Three caps share one window in the toe of a musical toy, and this is the one at the +x end. Measure from the front face of the circuit board under the window's middle: x along the row, z toward the finger.
- The window spans x ±34. It reaches y 24 at the top, with 21 mm corners, and curves from y −6 at its lower corners to −22 in the middle. This cap fills x 11.3 to 34.
- The toy's curved shell is 3 mm thick. Its outside is about 28 mm above the board at the guide.
- The guide is a sleeve at (19, 1), bore 8.7 mm, top at z 13.
- In it stands a rubber dome, top at z 4.5, which returns the cap.
- Travel is 1.5 mm. The dome must not take a toddler's 50 N push.
- The cap can't be pulled out from the front.
- Yearly need: 100,000.

The cap has to look like part of the toe, so its face follows the shell's surface, 0.2 mm proud and 2.4 mm thick. It is moulded in red ABS. The sides are drafted and start 0.25 mm inside the window, so the play grows toward the face.

A flange under the shell, reaching up to 1.9 mm past the window, keeps the cap in. It runs along the upper and lower edges only as far as x 19 and is left off the steep flank. The mould parts along it and the gate sits there, out of sight.

The stem is a cross of 0.9 mm ribs, 8 mm wide in the 8.7 mm sleeve, which avoids a thick core that would sink the face. Its tip is drawn 0.3 mm into the dome, at z 4.2, to keep the cap from rattling. The flange lies 0.1 mm under the shell, so the dome lifts the cap about 0.12 mm and some 0.18 mm of preload is left. A stem drawn only 0.15 mm into the dome would keep some 0.03 mm, which the mouldings' tolerance can use up. Wider shoulders stand 1.5 mm above the sleeve and land on it at the end of the travel, so a 50 N push goes into the sleeve.

Draft thickens the ribs toward the face, and above about 60% of its 2.4 mm ABS tends to show sink marks. So the cross is 0.9 mm at its tip and the shoulders' rib 1.2 mm at its lower end, which gives 1.3 and 1.4 mm at the face, or 56% and 59%. Ribs that start at 1.3 and 1.8 mm would reach 1.7 and 2 mm there, or 72% and 84%. The thin shoulders still carry the 50 N: they bear on about 3 mm² of the sleeve, at 17 MPa if both ends share the push. A push toward the cap's outer end can put it all on one of them, at 35 MPa, which is still under ABS's yield stress of about 40 MPa, but not by much.

The part in CadQuery (millimetres):

```python
"""Red button. x and y are the brief's, but z starts 30 mm behind the board's front face, which lies at z = KEY_BOARD_AT."""

import math
import cadquery as cq

WALL, THIN = 3, 2.4  # shells; caps, covers and inside frames
RIB_DRAFT = 0.6
PLAY, FLANGE = 0.3, 1.5  # round a moving cap; how far its flange reaches below the shell
FOOT_W, FOOT_L, FOOT_TOP = 86, 116, 56
FOOT_X, FOOT_Y, FOOT_SPLAY = 37, -19, 17
HIP_W, HIP_L, HIP_Y, HIP_TOP = 88, 66, 4, 45  # joins the heels
SEAM = 7
KEY_SLOPE, KEY_SHIFT, KEY_W, KEY_LOW, KEY_CORNER, KEY_HIGH = 40, 3.5, 68, -22, -6, 24
KEY_STEMS = [(-19, 1), (0, 1), (19, 1)]
KEY_BOARD_AT = 30
KEY_FLANGE_W, KEY_SKIRT = 38, 38.5
KEY_TRAVEL = 1.5
DOME_H = 4.5
SLEEVE_BORE = 8.6
RIGHT_TOE = cq.Location((-FOOT_X, FOOT_Y, 0), (0, 0, 1), -FOOT_SPLAY) * cq.Location((KEY_SHIFT, 0, 0))
KEYS = RIGHT_TOE * cq.Location((0, 0, 0), (1, 0, 0), 90 - KEY_SLOPE)  # z points out of the toe, against the finger


def norm(power, *values):
    return sum(abs(v) ** power for v in values) ** (1 / power)


def feet_form(x, y, z):
    """Two splayed shoes and the hip between their heels, blended into one."""
    t, c, s = (z - SEAM) / (FOOT_TOP - SEAM), math.cos(math.radians(FOOT_SPLAY)), math.sin(math.radians(FOOT_SPLAY))
    drawn = 1 - 0.04 * t
    lumps = [norm(3, 2 * x / HIP_W / drawn, 2 * (y - HIP_Y) / HIP_L / drawn, max(z - SEAM, 0) / (HIP_TOP - SEAM))]
    for side in (1, -1):
        across, along = (side * x - FOOT_X) * c + (y - FOOT_Y) * s, (y - FOOT_Y) * c - (side * x - FOOT_X) * s
        lumps.append(norm(2.55, norm(2.6, 2 * across / FOOT_W / (1 - 0.1 * along / FOOT_L), 2 * along / FOOT_L) / drawn, max(t, 0)))
    return norm(-14, *(max(v, 1e-3) for v in lumps)) - 1


FEET = (0, -10, 2), (72, 56, 50), 96  # middle, proportions, points round a section


def section(rise):
    """Points and normals of the form, all round, seen from its middle at that angle of rise."""
    middle, (a, b, h), count = FEET
    found = []
    for k in range(count):
        turn, tilt = 2 * math.pi * (k + 0.5) / count, math.radians(rise)
        way = a * math.cos(tilt) * math.sin(turn), b * math.cos(tilt) * math.cos(turn), h * math.sin(tilt)
        near, far = 0.2, 1.8
        for _ in range(24):
            reach = (near + far) / 2
            point = [m + w * reach for m, w in zip(middle, way)]
            near, far = (reach, far) if feet_form(*point) < 0 else (near, reach)
        slope = [
            feet_form(*(p + 0.05 * (i == j) for j, p in enumerate(point)))
            - feet_form(*(p - 0.05 * (i == j) for j, p in enumerate(point)))
            for i in range(3)
        ]
        found.append((cq.Vector(*point), cq.Vector(*slope).normalized()))
    return found


SECTIONS = [section(rise) for rise in range(0, 86, 5)]


def loop(points):
    return cq.Wire.assembleEdges([cq.Edge.makeSpline(points, periodic=True, parameters=list(range(len(points) + 1)))])


def skin(inset=0):
    """The form's body, lofted through its sections, that much inside its surface. It reaches past the parting plane."""
    rows = [[p - n * inset for p, n in row] for row in SECTIONS]
    for end in (0, -1):
        level = sum(p.z for p in rows[end]) / len(rows[end])
        rows[end] = [cq.Vector(p.x, p.y, level) for p in rows[end]]
    return cq.Solid.makeLoft([loop(row) for row in rows])


def surface(inset):
    """The skin, seen in the frame of the keys."""
    return cq.Workplane(obj=skin(inset).moved(KEYS.inverse))


def block(width, length, tip, root, draft=RIB_DRAFT):
    """A rib, width by length at its tip and wider toward its root, which lies above."""
    grown = (root - tip) * math.tan(math.radians(draft))
    return (
        cq.Workplane()
        .rect(width + 2 * grown, length + 2 * grown)
        .extrude(root - tip, taper=draft)
        .rotate((0, 0, 0), (1, 0, 0), 180)
        .translate((0, 0, root))
    )


def key_window(grow):
    """The opening that the three caps share, seen along their travel."""
    outline = (
        cq.Sketch()
        .arc((-KEY_W / 2, KEY_CORNER), (0, KEY_LOW), (KEY_W / 2, KEY_CORNER))
        .segment((KEY_W / 2, KEY_HIGH))
        .segment((-KEY_W / 2, KEY_HIGH))
        .close()
        .assemble()
        .vertices(">Y")
        .fillet(21)
        .reset()
        .vertices("<Y")
        .fillet(3)
        .reset()
    )
    return outline.wires().val().offset2D(grow)[0]


def prism(outline, low, high, draft=0):
    return cq.Workplane(origin=(0, 0, low)).placeSketch(outline).extrude(high - low, taper=draft)


def cap_blank(crown, flange, hollow, proud):
    """A piece of a shell's skin that moves in its window, cut out by three prisms."""
    return (
        surface(-proud)
        .intersect(crown)
        .union(surface(WALL + 0.1).intersect(flange))
        .cut(surface(WALL + FLANGE))
        .cut(surface(THIN - proud).intersect(hollow))
    )


def stem(board, sleeve, top):
    """Rests on the dome with a little preload; its shoulders stop on the sleeve. Its ribs are thin, so that they don't sink the face."""
    rib = block(SLEEVE_BORE - 0.6, 0.9, board + DOME_H - 0.3, top)  # the flange's gap takes 0.12 of the preload
    return (
        rib.union(rib.rotate((0, 0, 0), (0, 0, 1), 90))
        .union(block(SLEEVE_BORE + 3.2, 1.2, sleeve + KEY_TRAVEL, top))
    )


KEY_SLEEVE_TOP = KEY_BOARD_AT + 13


def key_prisms(k):
    """Crown, flange and hollow of the cap that is k places from the middle. The steep flanks have no flange."""
    third, prisms = KEY_W / 3, []
    for grow, less, width, low in ((0.05 - PLAY, 0, KEY_W, 0), (1.9, 0, KEY_FLANGE_W, 0), (-PLAY - 1.6, 1.8, KEY_W, -1)):
        outline = (
            cq.Sketch()
            .face(key_window(grow))
            .rect(width, 80, mode="i")
            .push([(k * (third + 10), 0)])
            .rect(third + 20 * abs(k) - 2 * less, 80, mode="i")
            .reset()
        )
        prisms.append(prism(outline, KEY_SKIRT + low, 70, RIB_DRAFT))
    return prisms


k = 1

cap = cap_blank(*key_prisms(k), 0.2)
cross = stem(KEY_BOARD_AT, KEY_SLEEVE_TOP, 68).translate((*KEY_STEMS[k + 1], 0))

result = cap.union(cross.intersect(surface(WALL / 2)))
```
